This part holds one end of a driven bicycle wheel's axle on a field cart. The wheel must come out downward without disturbing the frame.

Datum: the axle's centre, x forward, z up. A vertical 25.4 mm T-slot leg has its centre line at x = 26.9 and reaches down to z = -123. A second rail of that size slopes up rearward at 45°, its centre line passing through x = -25, z = -37.2. Their faces toward the wheel are flush and take M6 slot nuts.

The hub's lock nut face stands 5 mm from those faces. The 10 mm axle projects 4.5 mm beyond it, and a 5 mm skewer with an 18 mm head clamps from the other side.

This end's share of the chain pull reaches 710 N, upward and up to 31° rearward; the cart's weight also pushes the axle up. Mud and fertilizer get everywhere. Eight a year, please.

Both the weight and the chain push the axle up, so a slot open at the bottom seats it and lets the wheel drop out once the skewer is drawn right out. If the skewer is only loosened, its head catches on the sloping rail about 31 mm down. The slot is 10.2 mm wide. Its mouth flares to about 24 mm at the lower edge, to guide a heavy wheel in.

The gap to the hub fixes the thickness at 5 mm, and the axle's 4.5 mm end stays inside it. I use S235 steel because the hub and skewer clamp hard on a small area. At 710 N the axle's bearing pressure is only 710 / (10 × 4.5) = 16 MPa.

Two M6 holes on the leg, 75 mm apart, and one on the sloping rail form a wide triangle, whose long side passes the axle.

It is laser-cut, tumbled and zinc plated. Being flat, it fits either side of a wheel. The slot has no lip, so a lifted wheel relies on the skewer's clamp.

CAD program (FreeCAD, mm):

```python
"""Axle plate, drawn flat from the axle's centre: x is forward, y is up (the brief's z), and z runs through the thickness."""

import FreeCAD as App
import Part
from FreeCAD import Vector

M6_CLEAR = 6.6
PLATE = 5  # thickness
RAIL = 25.4
WHEEL_R = 330
AXLE_D = 10
AXLE_PLAY = 0.2
FRAME, RAIL_TOP = 1219.2, 715
RAIL_LOW = RAIL_TOP - RAIL
END_X = (FRAME - RAIL) / 2
AXLE_X = 570
BRACE_RISE = 436
BRACE_Z = RAIL_LOW - BRACE_RISE
AXLE_LEG_HOLES = [(END_X - AXLE_X, 35), (END_X - AXLE_X, -40)]  # from the axle
AXLE_BRACE_HOLE = (-25, BRACE_Z + END_X - RAIL / 2 - AXLE_X + 25 - WHEEL_R)
AXLE_PLATE_OUTLINE = [(39, 47), (14, 47), (-20, 22), (-40, -38), (-26, -52), (-10, -52), (0, -22), (10, -52), (39, -52)]  # with a funnel for the axle
PLATE_CORNER = 3
FORK_BELOW = 75


def joining_plate(outline, holes):
    points = [Vector(x, y, 0) for x, y in outline]
    piece = Part.Face(Part.makePolygon(points + points[:1])).extrude(Vector(0, 0, PLATE))
    corners = [e for e in piece.Edges if e.BoundBox.ZLength > PLATE / 2]
    piece = piece.makeFillet(PLATE_CORNER, corners)
    for x, y in holes:
        piece = piece.cut(Part.makeCylinder(M6_CLEAR / 2, PLATE, Vector(x, y, 0)))
    return piece


holes = [*AXLE_LEG_HOLES, AXLE_BRACE_HOLE]
piece = joining_plate(AXLE_PLATE_OUTLINE, holes)

# axle slot, open at the bottom
r = (AXLE_D + AXLE_PLAY) / 2
top = Part.Arc(Vector(r, 0, 0), Vector(0, r, 0), Vector(-r, 0, 0)).toShape()
sides = Part.makePolygon([
    Vector(-r, 0, 0),
    Vector(-r, -FORK_BELOW, 0),
    Vector(r, -FORK_BELOW, 0),
    Vector(r, 0, 0),
])
slot = Part.Face(Part.Wire([top, *sides.Edges])).extrude(Vector(0, 0, PLATE))

result = piece.cut(slot).removeSplitter()
Part.show(result)
```
